In a spring-applied motor brake, this is the plate that moves. Three springs push it 0.12 mm back onto a friction lining, and a ring magnet pulls it forward again. Datum: the motor axis.

- Magnet: inner pole 9.5 to 16 mm diameter, outer pole 26 to 34.9. The plate must carry 0.10 mWb between them.
- Springs: 13.5 N each, 3 mm across, on radius 15.25 at 60, 180 and 300°.
- Lining: 20 to 25 mm diameter, friction 0.4.
- Guides: three fixed posts of 3.92 mm on radius 14.7 at 30, 150 and 270°. The plate slides along them and may turn 0.4° at most in all.
- Fixed screw heads: 3.8 mm across, on radius 15 at 90, 210 and 330°, standing through its plane.
- Two 0.7 mm leads, side by side, pass at 0° on radius 15.2.
- A 35 mm bore surrounds it; a 9 mm shaft turns inside.

15,000 a year, kept dry.

The plate closes a magnetic circuit, so it is mild steel, DC01. It is stamped, then ground on both faces, because flatness counts against a stroke of 0.12 mm. Nickel plating keeps rust off.

Flux is most crowded at the edge of the inner pole. With 1.8 mm of thickness, the section there is π × 16 × 1.8 = 90 mm², which carries 0.10 mWb at 1.1 T.

Posts, screw heads and leads pass the plate through notches open to the rim. The three guide notches are milled to 4 mm. On 3.92 mm posts that is 0.08 mm of play, or 0.31° at a radius of 14.7. The drag of one friction face, 0.4 × 40.5 × 11.25 = 182 N mm, puts only about 4 N on each post.

The notches for the screw heads are 4.6 mm wide and the one for the leads 3 mm. The springs press on solid metal between them. Bore and rim, 9.6 and 34.6 mm, clear shaft and flange.

The plate also goes on turned over: the 4 mm notches then take the 3.8 mm screw heads, and the posts stand loose in the 4.6 mm ones. It could then turn 0.2 mm at a radius of 15, or 0.76°, where 0.4° is allowed. So the face toward the lining, Z = 0 in the program, has a 1 mm dot at 180° on radius 15, outside the lining. It is etched 0.1 mm deep before the plating, and assembly checks that it is in sight when the plate lies on its springs.

The part in build123d (millimetres):

```python
"""Armature."""

from build123d import *

WIDTH = 40
HALF = WIDTH / 2
LEAD_SLOT_W = 3
SPACER_R, SPACER_ANGLES, BRAKE_BOLT_R, BRAKE_SCREW_ANGLES = 14.7, (30, 150, 270), 15, (90, 210, 330)
BRAKE_PLATE_D = 34.6
ARMATURE_T = 1.8
ARMATURE_BORE_D = 9.6
GUIDE_NOTCH_W = 4
HEAD_NOTCH_W = 4.6
LEAD_NOTCH_R = 14.9
DOT_D, DOT_R, DOT_DEPTH = 1, 15, 0.1            # etched, marks the face toward the lining


def radial_slots(start, end, angles, width):
    """Slots along a radius, by the centres of their round ends."""
    with BuildSketch() as sketch:
        with PolarLocations((start + end) / 2, len(angles), angles[0]):
            SlotCenterToCenter(end - start, width)
    return sketch.sketch


def brake_plate(bore, guide_w=None):
    """A ring, notched for the coil's leads, the heads of the mounting screws and, if it slides on them, the spacers."""
    notches = [radial_slots(LEAD_NOTCH_R, HALF, [0], LEAD_SLOT_W), radial_slots(BRAKE_BOLT_R, HALF, BRAKE_SCREW_ANGLES, HEAD_NOTCH_W)]
    if guide_w:
        notches.append(radial_slots(SPACER_R, HALF, SPACER_ANGLES, guide_w))
    with BuildSketch() as sketch:
        Circle(BRAKE_PLATE_D / 2)
        Circle(bore / 2, mode=Mode.SUBTRACT)
        add(notches, mode=Mode.SUBTRACT)
    return sketch.sketch


with BuildPart() as armature:
    extrude(brake_plate(ARMATURE_BORE_D, GUIDE_NOTCH_W), ARMATURE_T)
    with BuildSketch():                         # the dot, at 180 degrees
        with Locations((-DOT_R, 0)):
            Circle(DOT_D / 2)
    extrude(amount=DOT_DEPTH, mode=Mode.SUBTRACT)

result = armature.part
```
